Two blue 3 mm LEDs, 13 mm apart, are the eyes of a toy robot, and the pane in front of them should look dark when they are off and glow when they are on. It lies in a recess of the curved face, 32.2 mm wide and from 3.3 mm below the line of the ears to 15.5 mm above, whose ledge is 2.2 mm under the face's surface; a frame closes the recess from 1.1 mm under that surface outward, with an opening 29.8 mm wide from 1.4 below to 14.1 above. Children will poke it, it must not come out forwards, and the yearly need is 50,000.

Tinted polycarbonate suits a thin pane that gets poked: it is clear and tough, and a dark blue tint hides what lies behind until the LEDs shine. It is moulded in a mirror-polished tool, so it needs no polishing afterwards.

The shape is a stepped pane. A flange 32 mm wide and 1.1 mm thick fills the space between ledge and frame, and is trapped there without any fastening of its own. The middle is 1.4 mm thick and rises 0.3 mm into the frame's opening with 0.1 mm clearance all round, so the step centres the pane. Its face stays 0.8 mm under the surrounding surface, which guards it near the frame only: it bulges with the head, and its middle stands about 0.3 mm beyond a straight line from the opening's lower edge to its upper one, so a table top can still scratch it there.

Both faces follow the curve of the head, which keeps the thickness even. The gate is on the flange's lower edge, where the frame covers its mark.

The model, in CadQuery:

```python
"""Lens."""

import cadquery as cq
from math import comb, radians, sin

PLAY = 0.1  # between the pane's raised middle and the frame's opening
HEAD_HALF = 24.8
HEAD_FRONT, HEAD_TOP, HEAD_BOTTOM = (23.5, 2.6), (24, 2.15), (26.8, 2.55)
HEAD_BACK = (23, 2.3)
HEAD_FULLNESS = (2.2, 2, 2.2, 3)  # side outline: brow, crown, nape, chin
WINDOW = (14.9, 13.3, 14.1, -0.2, -1.4, 1.6)
LENS = (16, 14.5, 15.4, -1.6, -3.2, 2.5)
LENS_SUNK = 0.8
BEZEL_SEAT = 1.1
LENS_SEAT = 2.2
FAR = 40


def patch(body, shape, start=-1, end=FAR):
    """What an outline stamps out of a body: the pane's flange and middle are patches of slightly smaller skins."""
    return cq.Workplane("XY", origin=(0, 0, start)).placeSketch(shape).extrude(end - start).intersect(body)


def quarter_poles(fullness):
    """The Bezier poles of a quarter oval from (1, 0) to (0, 1). Fullness 2 is an ellipse, 6 nearly a square."""
    f = (2 ** (-1 / fullness) - 2 ** -0.5) / 0.196
    handle, corner = 0.414 + 0.45 * f, 0.776 + 0.224 * f
    return [(1, 0), (1, handle), (corner, corner), (handle, 1), (0, 1)]


def quarter(fullness, steps):
    weights = [[comb(4, i) * (k / steps) ** i * (1 - k / steps) ** (4 - i) for i in range(5)] for k in range(steps + 1)]
    return [tuple(sum(w * pole[axis] for w, pole in zip(row, quarter_poles(fullness))) for axis in (0, 1)) for row in weights]


def oval(x, front, up, back, down, fullness):
    """A smooth section across the head at x: its reach four ways, and the fullness of its four quarters."""
    halves = []
    for a, v, b, first, second in ((front, up, -back, *fullness[:2]), (-back, -down, front, *fullness[2:])):
        points = [(a * p, v * q) for p, q in quarter(first, 5)] + [(b * p, v * q) for p, q in quarter(second, 5)[-2::-1]]
        ways = [cq.Vector(0, v * 0.34, 0), cq.Vector(0, -v * 0.34, 0)]
        halves.append(cq.Edge.makeSpline([cq.Vector(x, y, z) for z, y in points], tangents=ways, parameters=list(range(11)), scale=False))
    return cq.Wire.assembleEdges(halves)


def head_skin(proud=0):
    """The head's surface, lofted from ear to ear, or one that lies so much outside it."""
    sections = []
    for k in range(-8, 9):
        x = sin(radians(10.5 * abs(k))) ** 0.9
        front, top, back, bottom = ((reach + proud) * (1 - x ** n) ** (1 / n) for reach, n in (HEAD_FRONT, HEAD_TOP, HEAD_BACK, HEAD_BOTTOM))
        sections.append(oval((HEAD_HALF + proud) * (x if k > 0 else -x), front, top, back, bottom, HEAD_FULLNESS))
    return cq.Solid.makeLoft(sections)


def visor(sizes, grow=0):
    x, top, crown, bottom, sag, corner = sizes
    x += grow
    return (
        cq.Sketch()
        .arc((-x, top + grow), (0, crown + grow), (x, top + grow))
        .segment((x, top + grow), (x, bottom - grow))
        .arc((x, bottom - grow), (0, sag - grow), (-x, bottom - grow))
        .segment((-x, bottom - grow), (-x, top + grow))
        .assemble()
        .vertices()
        .fillet(corner + grow)
        .reset()
    )


result = (
    patch(head_skin(-BEZEL_SEAT), visor(LENS), 1)
    .union(patch(head_skin(-LENS_SUNK), visor(WINDOW, -PLAY), 2))
    .cut(head_skin(-LENS_SEAT))
)
```
